Between a small gearmotor and the wheel of a robot car sits one rotating part that carries both torque and wheel. All distances run outward from the gearbox's front.

- Shaft: 3 mm, 2.5 mm over its flat, ending at 10 mm.
- Two fixed screw heads beside the shaft reach out to 2.9 mm.
- Wheel: a drafted hexagon socket, 7.15 mm across flats at its floor and 7.35 mm near its mouth, with its mouth at 15.75 mm and its floor at 25.9 mm. The part's end seats on that floor. An M2.5 screw comes through it and reaches 4.4 mm further in.
- Up to 14 mm diameter is free round the shaft.
- Torque is at most 0.025 N m. The wheel carries 3.3 N, up to 29.5 mm out, and takes 1 N sideways at the floor, 24 mm below the shaft.
- It must come off the shaft again with hand tools.
- Four per car, 4,000 a year, indoors.

Free-cutting brass C360 suits a small part with two threads and a close bore. It is turned from bar in two chuckings, then milled and cross-drilled.

Its length follows from the neighbours. It starts at 3.4 mm, 0.5 mm clear of the screw heads, and ends on the socket's floor at 25.9 mm: 22.5 mm. The bore is 3.02 mm for 6.6 mm, then steps down to 2.8 mm. The shaft's end meets that step, so the gap sets itself during fitting.

A collar 10 mm in diameter and 10.5 mm long leaves 3.5 mm of wall for an M3 set screw, which bears on the flat. The remaining 12 mm is a hexagon 7 mm across flats, with 0.15 mm of play at the socket's floor and 0.35 mm near its mouth. Its end has an M2.5 thread 6 mm deep, more than the 4.4 mm the screw uses. Bore and hexagon have lead-ins.

The part in OpenSCAD (millimetres):

```openscad
// Coupling. z = 0 is the end that faces the gearbox, 3.4 mm out from the gearbox's front; the set screw comes from +y.

$fn = 96;
eps = 0.01;

WHEEL_Y = 57;  // half the track
SHAFT_D = 3;
SHAFT_L = 10;
MOTOR_Y = 34;  // front of the gearbox, from the car's middle
BRACKET_FRONT = 1.6;  // lets the M1.6 x 3 screws enter the gearbox by 1.4; it takes 1.5
MOTOR_SCREW_HEAD_H = 1.3;
SOCKET_Z = 2.9;
LEAD_IN = 0.3;
HEX_AF = 7;
COUPLING_GAP = BRACKET_FRONT + MOTOR_SCREW_HEAD_H + 0.5;  // from the gearbox's front, clear of its screws
COUPLING_L = WHEEL_Y + SOCKET_Z - MOTOR_Y - COUPLING_GAP;
COUPLING_D = 10;
COUPLING_COLLAR = 10.5;
COUPLING_BORE = 3.02;
COUPLING_BORE_L = SHAFT_L - COUPLING_GAP;  // slides on the 3 mm N20 shaft until its end meets the step
BORE_DRILL = 2.8;
BORE_DRILL_L = COUPLING_BORE_L + 1;
SET_SCREW_D = 3;
SET_SCREW_Z = 3.5;
WHEEL_SCREW_D = 2.5;
WHEEL_THREAD_L = 6;
TAP_DRILL = 2.05;
TAP_DRILL_L = 7.5;
COUPLING_CHAMFER = 0.5;

module collar() {
    r = COUPLING_D / 2;
    c = COUPLING_CHAMFER;
    rotate_extrude()
        polygon([
            [0, 0], [r - c, 0], [r, c],
            [r, COUPLING_COLLAR - c], [r - c, COUPLING_COLLAR], [0, COUPLING_COLLAR]
        ]);
}

module hexagon() {
    translate([0, 0, COUPLING_COLLAR - 1])
        cylinder(h = COUPLING_L - COUPLING_COLLAR + 1, r = HEX_AF / 2 / cos(30), $fn = 6);
}

// lead-ins on the hexagon's corners and in the bore
module lead_ins() {
    rotate_extrude()
        polygon([
            [HEX_AF / 2 - 0.2 - eps, COUPLING_L + eps],
            [HEX_AF / 2 + 0.8, COUPLING_L - 1],
            [HEX_AF / 2 + 0.8, COUPLING_L + eps]
        ]);
    r = SHAFT_D / 2 + LEAD_IN + eps;
    translate([0, 0, -eps])
        cylinder(h = r, r1 = r, r2 = 0);
}

module shaft_bore() {
    translate([0, 0, -eps]) {
        cylinder(h = COUPLING_BORE_L + eps, d = COUPLING_BORE);
        cylinder(h = BORE_DRILL_L + eps, d = BORE_DRILL);
    }
}

module wheel_screw_hole() {
    translate([0, 0, COUPLING_L - WHEEL_THREAD_L])
        cylinder(h = WHEEL_THREAD_L + eps, d = WHEEL_SCREW_D);
    translate([0, 0, COUPLING_L - TAP_DRILL_L])
        cylinder(h = TAP_DRILL_L + eps, d = TAP_DRILL);
    // 90 degree countersink
    r = WHEEL_SCREW_D / 2 + 0.1;
    translate([0, 0, COUPLING_L - r])
        cylinder(h = r + eps, r1 = 0, r2 = r + eps);
}

module set_screw_hole() {
    translate([0, 0, SET_SCREW_Z])
        rotate([-90, 0, 0])
            cylinder(h = COUPLING_D, d = SET_SCREW_D);
}

difference() {
    union() {
        collar();
        hexagon();
    }
    lead_ins();
    shaft_bore();
    wheel_screw_hole();
    set_screw_hole();
}
```
